- Keeps rain and dust out of an electronics box on an outdoor robot, under a lid that is opened often.
- The lid is flat, 596 × 394 mm, with 10 mm corner radii.
- The box's walls are 4 mm sheet. Their outer faces are flush with the lid's edges.
- At the two front corners the walls are bent to a 10 mm outside radius. At the two rear corners they meet square.
- With the latches shut, 2.7 mm remains between lid and wall tops.
- The walls are welded sheet, so their tops are not perfectly level.
- Draw latches along the two long sides close the lid by hand.
- Hands and cables pass over the walls while the box is open.
- 12 a year.

A hand-latched lid on uneven welded walls needs a soft seal, so this is closed-cell sponge and not solid rubber. Solid rubber would need far more force to follow the walls.

I start from 4 mm sheet. Squeezed to 2.7 mm it gives up about a third of its thickness, which leaves it some travel at low spots.

The gasket is one closed frame, cut from the sheet in one piece, so no corner has a joint that could leak. Its outside follows the lid, with the same 10 mm radii at the two front corners.

The band is 10 mm wide on a 4 mm wall. The spare 6 mm lies inward, so the seal still covers the wall if lid or box is a little out of place, and there is enough face to glue. It is fixed to the lid, where cables and hands do not rub it.

The two rear outside corners have a 3 mm radius. The walls meet square there, and a 10 mm radius would leave only 1.5 mm of seal on the wall across the corner, so a lid that sits 2 mm too far forward would let rain in. The 3 mm radius puts 4.4 mm of seal across the corner.

This needs the lid to match: under its 10 mm radius the gasket's rear corners would stand out by 2.9 mm, with nothing to press them down. I ask the lid's designer to change the lid's two rear corners from 10 to 3 mm radius.

CAD program (CadQuery, mm):

```python
"""Lid gasket."""

import cadquery as cq


LID_GASKET_T = 4
BOX_REAR, BOX_FRONT, BOX_HALF, BOX_TOP, BOX_T = -350, 246, 197, 512, 4

bottom = cq.Workplane("XY", origin=((BOX_REAR + BOX_FRONT) / 2, 0, BOX_TOP - BOX_T - LID_GASKET_T))

# The box's walls meet square at the rear, so the corners there are rounded less
gasket = (
    bottom.rect(BOX_FRONT - BOX_REAR, 2 * BOX_HALF)
    .extrude(LID_GASKET_T)
    .edges("|Z and <X")
    .fillet(3)
    .edges("|Z and >X")
    .fillet(10)
)

opening = (
    bottom.rect(BOX_FRONT - BOX_REAR - 20, 2 * (BOX_HALF - 10))
    .extrude(LID_GASKET_T)
    .edges("|Z")
    .fillet(4)
)

result = gasket.cut(opening)
```
